A toy robot rolls on powered feet. This part is the right foot's inner half-shell, closed round a finished drive. Positions: ahead of the wheel axle, above the floor, and deep from the seam, in mm.

- Drive case: 53 ahead to 9.7 behind, 2.8 to 29.6 high, 11.4 deep. Two round sockets in its face, 5.2 across and 3.8 deep, locate it: 11 ahead, 25 high; and 41 ahead, 7.4 high. Its top is thickened to 31.3 high from 25 to 47 ahead, and carries a lug that rises through the shell to the ankle.
- Wheel: 25 across, 11.8 to 17.8 deep.
- Idler: 14 across, 80 ahead, 7 high, 3 deep, on a 3 mm pin that reaches 10 deep. It carries up to 3.3 N.
- Shin: 13 deep; it enters from above, 18 to 55 ahead, and rocks 10° each way.
- Outer half: screw bosses 86 ahead, 23.5 high; 69 ahead, 29.2 high; 17 behind, 14 high, this one 3 short of the seam.
- The other foot's mirror plane is 32 deep.
- Smooth floors; 100,000 a year.

The shell must hold a gearbox without screws of its own. Two cross-shaped pegs, about 5.1 mm across, enter the sockets by 2 mm and fix the drive in height and length as the halves close. The window for the case cuts off the lower peg's bottom arm; the idler's load presses that peg upward, on to the arms that remain.

ABS, moulded with a 1.6 mm wall, suits a painted shell that meets skirting boards. The sole has windows for case, wheel and idler, formed by core and cavity shutting on each other, so the mould needs no slide. The opening on top is 14 mm deep and leaves the shin 1 mm.

The idler's pin sits in a boss that starts 3.3 mm from the seam, which leaves the roller 0.3 mm of side play. Ahead of the idler, a skid with ramps at both ends hangs 1.8 mm above the floor, lower than the case, and rides over small edges first.

The foot is at most 26.5 mm deep, so two feet pass 11 mm apart. Posts with wells take the three screw heads, with ribs to the walls.

The part in CadQuery (millimetres):

```python
"""Right foot inner. X, called y in the names below, runs backward, with the wheel axle at 30: a place so far ahead of the axle has X = 30 less that.
Y, called z in those names, is the height above the floor, and Z the depth from the seam."""

import math
import cadquery as cq


def rect(x0, x1, y0, y1):
    return [(x0, y0), (x1, y0), (x1, y1), (x0, y1)]


WALL, DRAFT = 1.6, 1.0
CORNER, SHUT_OFF = WALL / 2, 3.2  # the radius of hidden inside corners; the lean of an opening's edges, where cavity and core shut on each other
SCREW_CLEAR = 2.6
BOSS, WELL, WELL_POST, WEB, SPIGOT = 4.6, 5.2, 7.4, 1.6, 1.0
SEAT = SPIGOT + WEB  # from a seam to the head of its screw
PIN_CORE = 2.6  # beyond the hole for a 3 mm pin, the core pin tapers on to the wall from this size
PIN = 3
HEEL_DEPTH = 13
SOLE_Z, DECK_Z = 3, 21.5
FOOT_PLAN = [(-67.4, -9), (-63.5, 17, 8), (-58, 24, 6), (-38, 26.5, 30), (8, 26.5, 30), (44, 20.8, 8), (51.5, 14, 5), (53, -9)]  # (y, depth)
TOE, TOE_DEPTH = [(-80, 10), (-80, 29.5), (-30, 29.5), (-30, 10)], 10.5
FOOT_HEEL, FOOT_HEEL_DEPTH = [(10, 10), (60, 10), (60, 16), (36, 28), (10, 28)], 20.2
COLLAR, COLLAR_Z = [(-39, -9), (-38, 12, 10), (-26, 22, 18), (9, 22, 14), (33, 13.8, 4), (34, -9)], 34.6
FOOT_ARCH, ARCH_DEPTH = [(-46, 12), (-45, 22.5, 3), (-39, 29, 7), (-18, 28, 30), (0, 20.5), (0, 12)], 24
INSTEP = [(0, [(-61, 24), (-61, 28.5), (-39, 41), (-34, 41), (-34, 24)]), (15, [(-45, 24.3), (-45, 28.2), (-39, 31), (-34.3, 31), (-34.3, 24.3)])]
INSTEP_RIDGE = [(-63.5, 27.5), (-63, 30), (-39, 43), (-36, 43), (-36, 39), (-58, 27.5)]
INSTEP_TONGUE = [(0, [(-37.5, 33), (-36, 45), (-33, 45), (-33, 33)]), (6, [(-37.3, 33.2), (-35.8, 44.5), (-33.2, 44.5), (-33.2, 33.2)]), (13, [(-37.1, 33.4), (-36.8, 35), (-33.4, 35), (-33.4, 33.4)])]
TOE_SKID, TOE_SKID_DEPTH = [(-65, 3.6), (-61.5, 1.8), (-59.5, 1.8), (-57.9, 3.6)], 8  # ramped at both ends; the sole behind it clears the floor by 3, the drive case by 2.8
FOOT_SCREWS = [(-56, 23.5), (-39, 29.2), (47, 14, 3)]
TYRE = 25
WHEEL_WIDTH = 6
WHEEL_AT = 11.8
AXLE = (30, TYRE / 2)
IDLER = (-50, 7)
CASE_U = (-9.7, 53)
CASE_DEPTH = 11.4
CASE_SCREWS = [(11, 12.5), (41, -5.1)]  # the sockets of the drive case, ahead of the axle and above it; the pegs enter them clear of the tyre


def outline(points, inset=0.0, z=0.0, least=0.0):
    """A closed wire through corners (x, y) or (x, y, radius), moved in by inset. least: no corner is sharper than this radius."""
    if sum(a[0] * b[1] - b[0] * a[1] for a, b in zip(points, [*points[1:], points[0]])) < 0:
        points = points[::-1]
    spots = [cq.Vector(p[0], p[1], z) for p in points]
    ways = [(b - a).normalized() for a, b in zip(spots, [*spots[1:], spots[0]])]
    corners = []
    for k, point in enumerate(points):
        a, b = ways[k - 1], ways[k]
        turn = math.atan2(a.cross(b).z, a.dot(b))
        inward = cq.Vector(-a.y - b.y, a.x + b.x, 0).normalized()
        spot = spots[k] + inward * (inset / math.cos(turn / 2))
        radius = max(point[2] - math.copysign(1, turn) * inset, 0.3, least) if len(point) > 2 and point[2] else least
        reach, rise = radius * abs(math.tan(turn / 2)), math.copysign(radius / math.cos(turn / 2) - radius, turn)
        corners.append((spot - a * reach, spot + inward * rise, spot + b * reach))
    edges = []
    for (start, middle, end), following in zip(corners, [*corners[1:], corners[0]]):
        if (end - start).Length > 1e-6:
            edges.append(cq.Edge.makeThreePointArc(start, middle, end))
        edges.append(cq.Edge.makeLine(end, following[0]))
    return cq.Wire.assembleEdges(edges)


def both(points):
    """The whole outline from its half at x > 0."""
    return [*points, *((-p[0], *p[1:]) for p in points[::-1] if p[0])]


def loft(wires):
    return cq.Solid.makeLoft(list(wires), True)


def pad(points, z1, z0=0.0, w=0.0, bevel=0.0, draft=DRAFT):
    """A drafted prism that has this outline at z0 and narrows toward z1, with a bevel round its top. The room under a wide bevel has round corners."""
    way, slope = math.copysign(1, z1 - z0), math.tan(math.radians(draft))
    levels = [(-1 if w > 0 else 0, 0), *([(abs(z1 - z0) - bevel - 0.6 * w, 0)] if bevel else []), (abs(z1 - z0) - w, max(bevel - 0.4 * w, 0.01) if bevel else 0)]
    room = w == WALL and bevel >= 1.5
    solid = loft(outline(points, w + h * slope + edge, z0 + way * h, room * (CORNER + 0.2)) for h, edge in levels)
    if not room:
        return solid
    level_edges = [edge for edge in solid.Edges() if abs(edge.startPoint().z - edge.endPoint().z) < 1e-4 and edge.startPoint().z > z0]
    return solid.fillet(CORNER, level_edges)


def turned(profile, at=(0, 0)):
    """A solid of revolution about Z from corners (r, z)."""
    return cq.Workplane("XZ").polyline(profile).close().revolve(360, (0, 0, 0), (0, 1, 0)).translate((*at, 0)).val()


def post(at, d, z0, z1, draft=0.6):
    """A round boss, peg or hole: d across at z1, wider toward z0 by its draft."""
    root = d / 2 + abs(z1 - z0) * math.tan(math.radians(draft))
    return turned([(0, z0), (root, z0), (d / 2, z1), (0, z1)], at)


def upright(levels, w=0.0):
    """A solid along Y through plan outlines (x, z): levels of (y, outline, inset). A pad cuts it to its side view."""
    return loft(outline(points, inset + w, -(y - w * (k >= len(levels) - 2))).rotate((0, 0, 0), (1, 0, 0), 90) for k, (y, points, inset) in enumerate(levels))


def faceted(levels, w=0.0):
    """A solid along Z through side views: levels of (z, outline)."""
    return loft(outline(points, w, z - (w if k else 1) * (w > 0)) for k, (z, points) in enumerate(levels))


def sharp_edges(solid, where, turn=53):
    """Its outside edges that turn by more than this angle and whose middles pass this test."""
    faces = [(face, face.Edges()) for face in solid.Faces()]
    found = []
    for edge in solid.Edges():
        middle = edge.positionAt(0.5)
        if not where(middle):
            continue
        sides = [face.normalAt(middle).normalized() for face, edges in faces if any(edge.isSame(other) for other in edges)]
        if len(sides) > 1:
            a, b = sides[:2]
            if math.degrees(a.getAngle(b)) > turn and not solid.isInside(middle + (a - b) * 0.05):
                found.append(edge)
    return found


def softened(solid, w):
    """As the room of a shell, the solid has all its creases rounded."""
    solid = solid.Solids()[0]
    return solid.fillet(CORNER, sharp_edges(solid, lambda at: at.z > 0, turn=37)) if w == WALL else solid


def meeting(spots):
    return [((x, y), sum(past)) for x, y, *past in spots]


def well_posts(spots, top=80):
    return [post((0, 0), WELL_POST, top, -past or -2).rotate((0, 0, 0), (0, 0, 1), 90 * (past > 0)).translate((*at, 0)) for at, past in meeting(spots)]


def post_ends(spots):
    """What the posts of the wells have beyond the seam."""
    return well_posts([(*at, past) for at, past in meeting(spots) if past], 1)


def wells(spots, top=80):
    """What is cored out of the half that takes the heads."""
    slope = math.tan(math.radians(0.6))
    profile = lambda z: [(0, z - 2), (BOSS / 2 + 0.1, z - 2), (BOSS / 2 + 0.1, z + SPIGOT), (SCREW_CLEAR / 2, z + SPIGOT), (SCREW_CLEAR / 2, z + SEAT), (WELL / 2, z + SEAT), (WELL / 2 + (top - z - SEAT) * slope, top), (0, top)]
    return [turned(profile(-past), at) for at, past in meeting(spots)]


def core_pin(at, d, z0, z1):
    """A drafted core that is d across at z0."""
    return post(at, d - 2 * abs(z1 - z0) * math.tan(math.radians(0.55)), z0, z1, 0.55)


def trunnion(at, d, tip):
    """The boss for one end of a 3 mm pin, cored to the wall."""
    return post(at, d, 50, tip).cut(core_pin(at, PIN_CORE, 0, 51))


def foot_form(w):
    cut = lambda view, depth, bevel=0.0: pad(view, depth, w=w, bevel=bevel)
    deck = upright([(SOLE_Z - 1, FOOT_PLAN, 1.8), (SOLE_Z + 2.5, FOOT_PLAN, 0), (DECK_Z - 3, FOOT_PLAN, 0), (DECK_Z + 1, FOOT_PLAN, 3.6)], w)
    deck = deck.intersect(cut(rect(-80, 60, SOLE_Z, DECK_Z), 50)).clean()
    tall = upright([(8, FOOT_PLAN, 0), (40, FOOT_PLAN, 0)], w)
    toe = tall.intersect(cut(TOE, TOE_DEPTH, 1.2)).clean()
    heel = tall.intersect(cut(FOOT_HEEL, FOOT_HEEL_DEPTH, 1.2)).clean()
    collar = upright([(12, COLLAR, 0), (COLLAR_Z - 3, COLLAR, 0), (COLLAR_Z + 1, COLLAR, 3.4)], w)
    collar = collar.intersect(cut(rect(-80, 60, 14, COLLAR_Z), 50)).clean()
    first, *others = [softened(block, w) for block in (deck, toe, heel, collar, faceted(INSTEP, w))]
    return first.fuse(*others, cut(FOOT_ARCH, ARCH_DEPTH, 2))


def foot_mouths():
    """The way in for the shin, and the windows in the sole for gearbox, wheels and idler."""
    ways = [(rect(-28.9, 15.9, 30.5, 40), HEEL_DEPTH + 1), (rect(AXLE[0] - CASE_U[1] - 0.85, AXLE[0] + 11.5, 0, 7), CASE_DEPTH + 0.2),
            (rect(AXLE[0] - 11.9, AXLE[0] + 11.9, -0.4, 7.6), WHEEL_AT + WHEEL_WIDTH + 0.8), (rect(IDLER[0] - 7.8, IDLER[0] + 7.8, 0, 7), WHEEL_WIDTH / 2 + 0.3)]
    return [pad(view, depth, -1, draft=SHUT_OFF) for view, depth in ways]


def foot_half():
    pegs = [(AXLE[0] - u, AXLE[1] + v) for u, v in CASE_SCREWS]  # they enter the sockets of the drive case
    peg = turned([(0, CASE_DEPTH - 2), (WELL / 2 - 0.4, CASE_DEPTH - 2), (WELL / 2 - 0.05, CASE_DEPTH - 1.6), (WELL / 2 - 0.03, CASE_DEPTH + 0.1), (3.3, CASE_DEPTH + 0.1), (3.7, 50), (0, 50)])
    cross = peg.intersect(pad(both([(1, -5), (1, -1), (5, -1), (5, 1), (1, 1), (1, 5)]), CASE_DEPTH - 3, 51, draft=0.55)).clean()
    (toe_y, toe_z), (instep_y, instep_z), (heel_y, heel_z, _) = FOOT_SCREWS
    ties = [pad(rect(heel_y + 1.5, heel_y + 8, heel_z - 1.8, heel_z + 1.8), -2, 30, draft=0.55),
            pad(rect(toe_y - 1.8, toe_y + 1.8, toe_z + 1.5, toe_z + 6), -2, 30, draft=0.55)]
    inside = [*well_posts(FOOT_SCREWS), pad(rect(instep_y + 1.6, instep_y + 4.4, instep_z + 0.4, instep_z + 4.6), -2, 30, draft=0.55)]
    room = foot_form(WALL).cut(*inside, *ties, *(cross.translate((*at, 0)) for at in pegs), trunnion(IDLER, 5.4, WHEEL_WIDTH / 2 + 0.3))
    return (
        cq.Workplane(obj=foot_form(0))
        .union(cq.Workplane().add([pad(INSTEP_RIDGE, 4.5, bevel=0.8), faceted(INSTEP_TONGUE), pad(TOE_SKID, TOE_SKID_DEPTH)]))
        .union(cq.Workplane().add(post_ends(FOOT_SCREWS)))
        .cut(cq.Workplane(obj=room))
        .cut(cq.Workplane().add([*foot_mouths(), *wells(FOOT_SCREWS)]))
        .cut(cq.Workplane(obj=post(IDLER, PIN + 0.05, 2, 10.2)))
    )


result = foot_half()
```
